For a small self-centring four-jaw chuck, 2,000 a year, we need the frame that guides the jaws, houses their drive and passes 500 N cuts to a back plate with a 55 mm register 3.5 mm high, three M6 screws on a 66 mm circle and bolt heads from 41.5 mm radius outward. Ahead of the plate's face, a scroll (30 mm bore, 54.6 mm outside) has its front at 37.4 mm, a 22 mm pinion lies radially at 17.5 mm, midway between two jaws, and a cover is held by three M3 screws on a 24 mm circle at 9 mm. The pinion has a 6 mm pilot at its inner end and a 16 mm neck at 34 mm radius; a 4 mm pin, 20 mm long, goes in from the back beside the neck and keeps the pinion in, with an M5 screw 6 mm long behind it. The jaws are 13 mm wide, have side grooves from 41.5 to 46.5 mm and teeth back to 35.2 mm, wind right out for changing, and each grip with an estimated 2.5 kN at 60 mm; bars just under 16 mm must pass through.

Each jaw's grip acts about 24 mm ahead of its teeth, so 2.5 × 24 = 60 Nm tilts the jaw and prises at the ribs that hold it. Ductile iron GJS-600 stands that bending, where grey iron is brittle. The body is turned, then the slots are milled and the pinion's seat bored.

- Two slots cross at right angles and run out at both ends, so the cutter passes through and the jaws wind out. Ribs 5 mm high narrow each slot from 13 to 8 mm.
- Below the ribs the slots go down to 35 mm, which lets the jaw teeth pass through the outer wall.
- A central hub, 29.97 mm across, carries the scroll and takes the cover's screws. Its 16 mm bore passes the bars.
- The outside is 80 mm, which clears the plate's bolt heads by 1.5 mm. The wall round the scroll is 12.6 mm thick and holds the M6 threads.
- An oiler in the front feeds the hub.

The model, in CadQuery:

```python
"""Chuck body."""

from math import radians, tan
import cadquery as cq

PLAY = 0.03
OILER_PRESS = 0.02
GAP = 0.2  # on the diameter: round the scroll, and between the pinion's neck and its pin
EDGE = 0.5  # chamfer of turned edges
OIL_HOLE_D = 3
OILER_D = 6
OILER_L = 6
CHUCK_D, CHUCK_H, CHUCK_BORE, CHUCK_OILER_R = 80, 50, 16, 16
REGISTER_D = 55
CHUCK_CIRCLE = 66
CHUCK_HUB_D, CHUCK_HUB_Z, CHUCK_FLOOR = 30, 9, 37.5
COVER_CIRCLE = 24
JAW_ANGLES = (225, 315, 45, 135)  # slots of jaws A to D, in the order that they are wound in: A has its first tooth nearest the nose
JAW_W = 13
RIB_Z = 41.5
RIB_H = 5
RIB_GAP = 8
JAW_SLOT_FLOOR = 35
PINION_Z = 17.5
PINION_D = 22
PIN_L = 20
PIN_HOLE_D = 4.1
PIN_SCREW_L = 6
PIN_TAP = 8
PIN_DEPTH = PIN_L + PIN_SCREW_L + EDGE
PINION_NECK_D = 16
PINION_NECK_Z = 34
PINION_PILOT_D = 6
SCROLL_D = 54.6
COARSE = {3: 0.5, 4: 0.7, 5: 0.8, 6: 1, 8: 1.25, 10: 1.5}
PIN_D = 4
TAP_DEPTH = {3: 9, 4: 8, 5: 11, 6: 14}  # of blind threads
FLIP = cq.Plane(origin=(0, 0, 0), xDir=(1, 0, 0), normal=(0, 0, -1))
PIN_OFFSET = (PINION_NECK_D + PIN_D + GAP) / 2


def section(*corners):
    """The half section of a turned piece, from corners (diameter, z)."""
    return cq.Workplane("XZ").polyline([(d / 2, z) for d, z in corners]).close()


def drilled(d, depth):
    """A drilled hole down from z = 0, with the drill's point."""
    profile = section((0, 0), (d, 0), (d, -depth), (0, -depth - d / 2 / tan(radians(70))))
    return profile.revolve(360, (0, 0, 0), (0, 1, 0))


def tapped(d):
    """A blind thread, drilled three pitches deeper."""
    depth = TAP_DEPTH[d]
    thread = cq.Workplane("XY").circle(d / 2).extrude(-depth)
    return drilled(d - COARSE[d], depth + 3 * COARSE[d]).union(thread)


def ring(plane, diameter, tool):
    """Three copies of a tool on a circle."""
    return plane.polarArray(diameter / 2, 0, 360, 3).eachpoint(lambda loc: tool.val().moved(loc), useLocalCoordinates=True)


chuck = section(
    (CHUCK_BORE, CHUCK_HUB_Z),
    (CHUCK_HUB_D - PLAY, CHUCK_HUB_Z),
    (CHUCK_HUB_D - PLAY, CHUCK_FLOOR),
    (SCROLL_D + GAP, CHUCK_FLOOR),
    (SCROLL_D + GAP, CHUCK_HUB_Z),
    (REGISTER_D, CHUCK_HUB_Z),
    (REGISTER_D, EDGE),
    (REGISTER_D + 2 * EDGE, 0),
    (CHUCK_D - 2 * EDGE, 0),
    (CHUCK_D, EDGE),
    (CHUCK_D, CHUCK_H - 1),
    (CHUCK_D - 2, CHUCK_H),
    (CHUCK_BORE, CHUCK_H),
).revolve(360, (0, 0, 0), (0, 1, 0))

for width, low, high in ((JAW_W, JAW_SLOT_FLOOR, RIB_Z), (RIB_GAP, RIB_Z, RIB_Z + RIB_H), (JAW_W, RIB_Z + RIB_H, CHUCK_H)):
    slot = cq.Workplane("XY", origin=(0, 0, low)).rect(2 * CHUCK_D, width).extrude(high - low)
    for angle in JAW_ANGLES[:2]:
        chuck = chuck.cut(slot.rotate((0, 0, 0), (0, 0, 1), angle))

pinion_pilot = cq.Workplane("YZ", origin=(0, 0, PINION_Z)).circle(PINION_PILOT_D / 2).extrude(-CHUCK_D / 2)
pinion_bore = cq.Workplane("YZ", origin=(-CHUCK_D / 4, 0, PINION_Z)).circle(PINION_D / 2).extrude(-CHUCK_D / 2)
chuck = chuck.cut(pinion_pilot).cut(pinion_bore)

chuck = chuck.cut(ring(cq.Workplane(FLIP), CHUCK_CIRCLE, tapped(6)))
chuck = chuck.cut(ring(cq.Workplane(FLIP).workplane(offset=-CHUCK_HUB_Z), COVER_CIRCLE, tapped(3)))
chuck = (
    chuck.copyWorkplane(cq.Workplane(FLIP))
    .pushPoints([(-PINION_NECK_Z, -PIN_OFFSET)])
    .cboreHole(PIN_HOLE_D, 5, PIN_TAP, PIN_DEPTH)
)

oil_hole = drilled(OIL_HOLE_D, CHUCK_H - CHUCK_FLOOR + 1).translate((CHUCK_OILER_R, 0, CHUCK_H))
oiler_seat = (
    cq.Workplane("XY", origin=(CHUCK_OILER_R, 0, CHUCK_H))
    .circle((OILER_D - OILER_PRESS) / 2)
    .extrude(-(OILER_L + 1))
)
chuck = chuck.cut(oil_hole).cut(oiler_seat)

result = chuck
```
